Background: a quadcopter's motor is clamped to the end of a hollow carbon arm by two screws that pass right through it. Without support inside, they would crush the tube.

Requirements, measured inwards from the arm's outer end:
- The arm is a square tube, 10 mm outside and 8 mm inside, with the bore true within 0.1 mm.
- The M3 screws run vertically through the tube's middle, at 11 mm and 53 mm.
- Each pulls with 0.85 kN, through rings 8 mm across on the tube's top and bottom.
- The part goes in from the open end, must not stick out, and must not rattle or shift in flight.
- The bore is free for 157 mm.
- It flies at the far end of the arm, so mass counts.
- Eight are needed a year.

The tube needs solid backing under the two pairs of rings and little elsewhere. I mill a block from 6061-T6 flat bar, 60 mm long and 7.7 mm square. The 0.15 mm left on each side takes epoxy, which fills the bore's tolerance and fixes the core flush with the arm's end. Chamfers of 0.5 mm at both ends help it in.

Two 3.4 mm holes take the screws, 11 mm from the outer end and 7 mm from the inner one. Within a ring's outline, about 41 mm² of metal carries 0.85 kN, or 21 MPa.

Between the screws a slot 30 mm long and 5 mm wide goes right through. It takes out 3 g, a third of the block. It stops 4.3 mm short of each hole's edge, so the metal under the 8 mm rings stays whole. The side walls left are 1.35 mm thick and join the two ends into one piece that is easy to place.

The part in build123d (millimetres):

```python
"""Arm core. X runs outwards from its inner end, so the arm's outer end lies at X = 60."""

from build123d import *

ROTOR_R = 195
ARM_W = 10
ARM_WALL = 1
ARM_START = 7  # from the middle of the quadcopter to each arm's inner end
ARM_L = 220
BOND_LINE = 0.15  # epoxy on each side of the core; the tube's bore holds 0.1 across
CORE_W = ARM_W - 2 * (ARM_WALL + BOND_LINE)
CORE_L = 60
CORE_WINDOW_L, CORE_WINDOW_W = 30, 5
LEAD_IN = 0.5
PLATE_HOLE = 3.4  # clearance for M3
MOUNT_HOLE_R = 21


def four_holes(along_x, along_y):
    return [(along_x, 0), (0, along_y), (-along_x, 0), (0, -along_y)]


MOUNT_HOLES = four_holes(MOUNT_HOLE_R, MOUNT_HOLE_R)
IN_LINE_HOLES = MOUNT_HOLES[0::2]
ARM_END = ARM_START + ARM_L
CORE_START = ARM_END - CORE_L  # each core is pushed in flush with its arm's end
CORE_HOLES = [(ROTOR_R - CORE_START + x, y) for x, y in IN_LINE_HOLES]

# Fills the tube under both mount screws, so that they don't crush it
with BuildPart() as core:
    Box(CORE_L, CORE_W, CORE_W, align=(Align.MIN, Align.CENTER, Align.MIN))
    ends = core.faces().filter_by(Axis.X)
    chamfer(ends[0].edges() + ends[1].edges(), LEAD_IN)
    with Locations(*CORE_HOLES):
        Hole(PLATE_HOLE / 2)
    with BuildSketch():
        with Locations((ROTOR_R - CORE_START, 0)):
            SlotOverall(CORE_WINDOW_L, CORE_WINDOW_W)
    extrude(amount=CORE_W, mode=Mode.SUBTRACT)

result = core.part
```
